Design the upright at the edge of a fixed guard, next to a hinged door. The door's hinges and the guard itself share the same screws here. Heights run from the part's lower end.

- Top and bottom: 35 mm corner cubes, 1685 mm apart, with 8 mm pegs reaching 17 mm into the part.
- Hinge leaves, 12 mm thick, lie on the outer face. Their M6 × 60 screws, at 260, 300, 1510 and 1550, end in rivet nuts, flush in the wall of a steel post directly behind. The first 5 mm of each nut is plain, and the thread follows.
- Two cross rails meet the side away from the door at 435 and 830, each with an M6 thread in its end.
- Windows 4 mm thick enter that side by 7.7 mm.
- The door's edge passes 5 mm away.
- Door: 11 kg, 540 mm wide; someone may hang 300 N on its free edge.

The hinge load should go to the steel post, not into a thread in the guard. So the four hinge screws pass right through this upright in 6.6 mm holes, and the upright is only squeezed between hinge and post. A load of 300 N hung at 540 mm, over hinges 1250 mm apart, adds 130 N sideways at each, and the door's own 108 N, at half its width, adds 23 N. Both loads also pull down, with 408 N together. Even if one hinge carries all of that, it bears 436 N, which is little for two M6 screws.

The part is a 35 mm square bar of extruded 6063-T6, sawn to 1685 mm. A 60 mm screw, less 12 mm of hinge and 35 mm of bar, reaches 13 mm into the post. Less the plain 5 mm of the rivet nut, 8 mm of thread holds, which is still more than the screw's diameter. The extrusion brings the window slot and a core hole, which is drilled out to 8 mm at each end for the pegs.

Two cross holes at 435 and 830 take screws into the rails. Their heads sit on the door side, so they must be low: a button head of 3.3 mm passes within the 5 mm gap.

The model, in build123d:

```python
"""Rear guard stile."""

from collections import namedtuple
from build123d import *

def grid(us, vs):
    return [(u, v) for u in us for v in vs]


def pair(half, middle=0):
    return (middle - half, middle + half)


PITCH = {4: 0.7, 5: 0.8, 6: 1, 8: 1.25, 10: 1.5, 12: 1.75, 16: 2}  # ISO 261 coarse
CLEAR = {4: 4.5, 5: 5.5, 6: 6.6, 8: 9, 10: 11, 12: 13}  # ISO 273
WIDE = {6: 7.8, 8: 10}  # under a washer or flanged head; they take up +-1.8 and +-2 between threads over a metre apart
CELL_W, CELL_D, CELL_H = 2740, 1840, 2360
BAR, PANE_T, PANE_SLOT, PANE_GRIP = 35, 4, 8, 7.7
PEG_D, PEG_L = 8, 17
GUARD_FOOT, EXIT_H, REAR_GUARD_H = 135, 1555, 1890
KICK_Z, WAIST_Z, LINTEL_Z = GUARD_FOOT + BAR / 2, 1060, EXIT_H + BAR / 2
HATCH_X, HATCH_Z, HATCH_SCREWS = 1635, 985, (1080, 1460)  # the guard behind the magazine
NARROW_W = 315
NARROW_SCREWS = (400, 1300)
FENCE_Y = 2600  # ISO 13857 table 2: the low rear guard and the door stand 800 from the end of the bridge
REAR_GUARD_X, REAR_RAIL_ZS, DOOR_X, DOOR_GAP = 1377, (605, 1000), 832, 5
DOOR_W = REAR_GUARD_X - DOOR_GAP - DOOR_X
CORNER_SCREW_X = 2670
RETURN_SCREWS = (400, 1300, 1800)
CORNER_SCREW_ZS = (KICK_Z, *REAR_RAIL_ZS, REAR_GUARD_H - BAR / 2)
RIGHT_GUARD_YS = (BAR + 4, FENCE_Y - BAR - 4)
HINGE_ZS, HANDLE_Z, LATCH_Z = (450, 1700), 1200, 1450
HINGE_SCREW_ZS = [screw for z in HINGE_ZS for screw in pair(20, z)]
DOOR_HINGE_SCREWS, HANDLE_SCREWS = grid([DOOR_W - BAR / 2], HINGE_SCREW_ZS), grid([BAR / 2], pair(60, HANDLE_Z))
LATCH_SCREWS, DOOR_BOX_Z = pair(18, LATCH_Z), 1250
POST = 120
RISER_T = 10
POST_AT = BAR + POST / 2
SPAN = CELL_D - 2 * POST_AT
BEAM_H = 180
BEAM_Z = 1785
BEAM_SLOT = 48
SLOT_ZS = pair(BEAM_SLOT, BEAM_Z + BEAM_H / 2)
RISER_Z = BEAM_Z - RISER_T - POST
TIE_ZS = (230, 1385)
EXIT_POST_X = 1275
MAG_GUARD_L, MAG_GUARD_Z, MAG_WAIST_Z, MAG_SCREWS = 1420, (145, 1895), 945, pair(420)
WING_FIXINGS = [*grid([BAR / 2], HINGE_SCREW_ZS), (185, WAIST_Z)]
BOX_SCREWS = grid([0], pair(72))
WAYS = {"+X": (1, 0, 0), "-X": (-1, 0, 0), "+Y": (0, 1, 0), "-Y": (0, -1, 0), "+Z": (0, 0, 1), "-Z": (0, 0, -1)}
CENTRE = ((0, 0),)
CUT = Mode.SUBTRACT


def point(axis, along, u, v):
    return {"X": (along, u, v), "Y": (u, along, v), "Z": (u, v, along)}[axis]


def facing(way, face, at=CENTRE):
    """Places on a face that looks along way, each with its z pointing out of it."""
    x_dir = (0, 1, 0) if way[1] == "X" else (1, 0, 0)
    return [Plane(point(way[1], face, *p), x_dir, WAYS[way]).location for p in at]


def outline(*corners):
    """A sketch through corners (u, v), or (u, v, radius) where it is rounded."""
    with BuildSketch(mode=Mode.PRIVATE) as sketch:
        Polygon(*[c[:2] for c in corners], align=None)
        for u, v, radius in (c for c in corners if len(c) == 3):
            fillet(sketch.vertices().sort_by_distance((u, v, 0))[0], radius)
    return sketch.sketch


def boss(d, axis, start, end, at=CENTRE, mode=Mode.ADD):
    with Locations(*facing("+" + axis, (start + end) / 2, at)):
        Cylinder(d / 2, abs(end - start), mode=mode)


def holes(d, axis, start, end, at=CENTRE):
    boss(d, axis, start, end, at, CUT)


def turned(profile, places=(Location(),), mode=Mode.ADD):
    """A half section (radius, z), revolved about the z of each place."""
    with BuildPart(mode=Mode.PRIVATE) as solid:
        revolve(outline(*profile).moved(Plane.XZ.location), Axis.Z)
    with Locations(*places):
        add(solid.part, mode=mode)


def blind(d, way, face, depth, at=CENTRE):
    """Drilled holes that end in the drill's point."""
    turned([(0, 0), (d / 2, 0), (d / 2, -depth), (0, -depth - 0.3 * d)], facing(way, face, at), CUT)


def tapped(m, way, face, depth, at=CENTRE):
    """Blind threads, drilled three pitches deeper."""
    core, floor = m - PITCH[m], -depth - 3 * PITCH[m]
    turned([(0, 0), (m / 2, 0), (m / 2, -depth), (core / 2, -depth), (core / 2, floor), (0, floor - 0.3 * core)], facing(way, face, at), CUT)


def around(centres, pattern):
    return [(u + du, v + dv) for u, v in centres for du, dv in pattern]


Guard = namedtuple("Guard", "width low high uprights bays screws open", defaults=[()])
SIDE_TIES = (*TIE_ZS, RISER_Z + POST / 2)
FRONT_MULLION, INFEED_MULLION = 1405 - BAR, 1925 - REAR_GUARD_X
REAR_MULLIONS = (INFEED_MULLION, (INFEED_MULLION + CELL_W - REAR_GUARD_X - BAR / 2) / 2)


def side_guard(width):
    middle = width / 2
    return Guard(width, GUARD_FOOT, CELL_H, [middle], [[WAIST_Z], [WAIST_Z]], [*grid(pair(SPAN / 2, middle), (KICK_Z, WAIST_Z)), *grid([middle], SIDE_TIES)])


def right_guard():
    """It runs on past the frame, at its full height, to the rear guard."""
    guard, width = side_guard(CELL_D - 2 * RIGHT_GUARD_YS[0]), RIGHT_GUARD_YS[1] - RIGHT_GUARD_YS[0]
    return guard._replace(width=width, uprights=[*guard.uprights, guard.width - BAR / 2], bays=[[WAIST_Z]] * 3, screws=guard.screws + grid([width - BAR / 2], RETURN_SCREWS))


BEAM_FIXINGS = {"Front guard": grid([FRONT_MULLION], SLOT_ZS)}
BACK_FIXINGS = {
    "Hatch guard": grid((BAR / 2, CELL_W - HATCH_X - BAR / 2), HATCH_SCREWS),
    "Rear guard": grid([BAR / 2], HINGE_SCREW_ZS) + around([(INFEED_MULLION, DOOR_BOX_Z)], BOX_SCREWS),
    "Wing guard": grid([DOOR_W - BAR / 2], LATCH_SCREWS),
}
WIDE_FIXINGS = {"Door": DOOR_HINGE_SCREWS, "Wing guard": WING_FIXINGS}  # in wide holes, under washers
GUARDS = {
    "Left guard": side_guard(CELL_D),
    "Right guard": right_guard(),
    "Front guard": Guard(CELL_W - BAR, EXIT_H, CELL_H, [FRONT_MULLION], [[], []], [(x - BAR, LINTEL_Z) for x in (POST_AT, EXIT_POST_X, CELL_W - POST_AT)]),
    "Narrow guard": Guard(NARROW_W, GUARD_FOOT, EXIT_H - 4, [], [[]], grid([BAR / 2], NARROW_SCREWS)),
    "Hatch guard": Guard(CELL_W - HATCH_X, HATCH_Z, EXIT_H, [], [[]], grid([CELL_W - POST_AT - HATCH_X], (HATCH_Z + BAR / 2, EXIT_H - BAR / 2))),
    "Rear guard": Guard(CELL_W - REAR_GUARD_X, GUARD_FOOT, REAR_GUARD_H, REAR_MULLIONS, [REAR_RAIL_ZS] * 3, grid([CORNER_SCREW_X - REAR_GUARD_X], CORNER_SCREW_ZS), [(0, 1)]),
    "Door": Guard(DOOR_W, GUARD_FOOT, REAR_GUARD_H, [], [[WAIST_Z]], DOOR_HINGE_SCREWS + HANDLE_SCREWS),
    "Wing guard": Guard(DOOR_W, GUARD_FOOT, REAR_GUARD_H, [], [[WAIST_Z]], WING_FIXINGS),
    "Magazine guard": Guard(MAG_GUARD_L, *MAG_GUARD_Z, [], [[MAG_WAIST_Z]], grid([MAG_GUARD_L / 2 + y for y in MAG_SCREWS], (MAG_GUARD_Z[0] + BAR / 2, MAG_WAIST_Z, MAG_GUARD_Z[1] - BAR / 2))),
}
Bar = namedtuple("Bar", "length ends joints pins screws hole")
CUT_LIST = {}  # the sizes of each different bar and pane, by its name


def listed(name, sizes):
    """Enters a bar or pane in the cut list, unless its like is there; one that differs from its namesake takes the next letter."""
    for entry in (*CUT_LIST, name, *(f"{name} {letter}" for letter in "BCDEFGHJK")):
        if CUT_LIST.setdefault(entry, sizes) == sizes:
            return entry


def lay_out(name):
    """The members of a guard, as (piece, place): its long rails, its uprights, and the rails and panes of each bay."""
    guard, half = GUARDS[name], BAR / 2
    screws = [*guard.screws, *BEAM_FIXINGS.get(name, ()), *BACK_FIXINGS.get(name, ())]
    xs, levels = [half, *guard.uprights, guard.width - half], [[], *guard.bays, []]

    def hole(fixings):
        return WIDE[6] if set(fixings) & set(WIDE_FIXINGS.get(name, ())) else CLEAR[6]

    def level_bar(role, z, start, end, ends, joints=()):
        zero, turn = (end, -90) if ends == ("peg", "screw") else (start, 90)  # it is measured from its screwed end
        fixings = [(u, v) for u, v in screws if v == z and start < u < end]
        sizes = Bar(end - start, (max(ends), min(ends)), [x - start for x in joints], [], sorted(abs(u - zero) for u, _ in fixings), hole(fixings))
        return listed(f"{name} {role}", sizes), Pos(zero, 0, z) * Rot(0, turn, 0)

    long_rails = [level_bar(role, z, BAR, guard.width - BAR, ("peg", "peg"), guard.uprights) for role, z in (("long rail", guard.low + half), ("long rail", guard.high - half))]
    uprights, bays, foot = [], [], guard.low + BAR
    for x, left, right in zip(xs, levels, levels[1:]):
        fixings = [(u, v) for u, v in screws if u == x]
        role, end = ("mullion", "screw") if x in guard.uprights else ("stile", "peg")
        joints, pins = [sorted(z - foot for z in zs) for zs in (set(left) ^ set(right), set(left) & set(right))]
        sizes = Bar(guard.high - BAR - foot, (end, end), joints, pins, sorted(v - foot for _, v in fixings), hole(fixings))
        uprights.append((listed(f"{name} {role}", sizes), Pos(x, 0, foot)))
    for k, (left, right) in enumerate(zip(xs, xs[1:])):
        rails = [level_bar("cross rail", z, left + half, right - half, tuple("peg" if z in levels[n] else "screw" for n in (k, k + 2))) for z in guard.bays[k]]
        zs, panes = [guard.low + half, *guard.bays[k], guard.high - half], []
        for tier, (low, high) in enumerate(zip(zs, zs[1:])):
            if (k, tier) not in guard.open:
                sizes = (right - left - BAR + 2 * PANE_GRIP, high - low - BAR + 2 * PANE_GRIP)
                panes.append((listed(f"{name} pane", sizes), Pos((left + right) / 2, 0, (low + high) / 2 + PANE_GRIP - PANE_SLOT)))
        bays.append((rails, panes))
    return long_rails, uprights, bays


LAYOUTS = {name: lay_out(name) for name in GUARDS}
name = "Rear guard stile"

bar = CUT_LIST[name]
with BuildPart() as part:
    with BuildSketch():
        RectangleRounded(BAR, BAR, 1.5)
        with Locations(*grid([0], pair(11))):
            Rectangle(8, 10, mode=CUT)
        with Locations(*grid(pair(10.75), pair(10.25))):
            Rectangle(10.5, 11.5, mode=CUT)
        with Locations(*grid(pair((BAR - PANE_SLOT) / 2), [0])):
            Rectangle(PANE_SLOT, PANE_T + 0.4, mode=CUT)
        Circle(2.5, mode=CUT)
    extrude(amount=bar.length)
    for end, way, face in zip(bar.ends, ("-Z", "+Z"), (0, bar.length)):
        if end == "peg":
            blind(PEG_D, way, face, PEG_L + 1)
        else:
            tapped(6, way, face, 17)
    if bar.joints:
        holes(CLEAR[6], "X", *pair(BAR / 2), grid([0], bar.joints))
    if bar.pins:
        holes(PEG_D, "X", *pair(BAR / 2), grid([0], bar.pins))
    if bar.screws:
        holes(bar.hole, "Y", *pair(BAR / 2), grid([0], bar.screws))

result = part.part
```
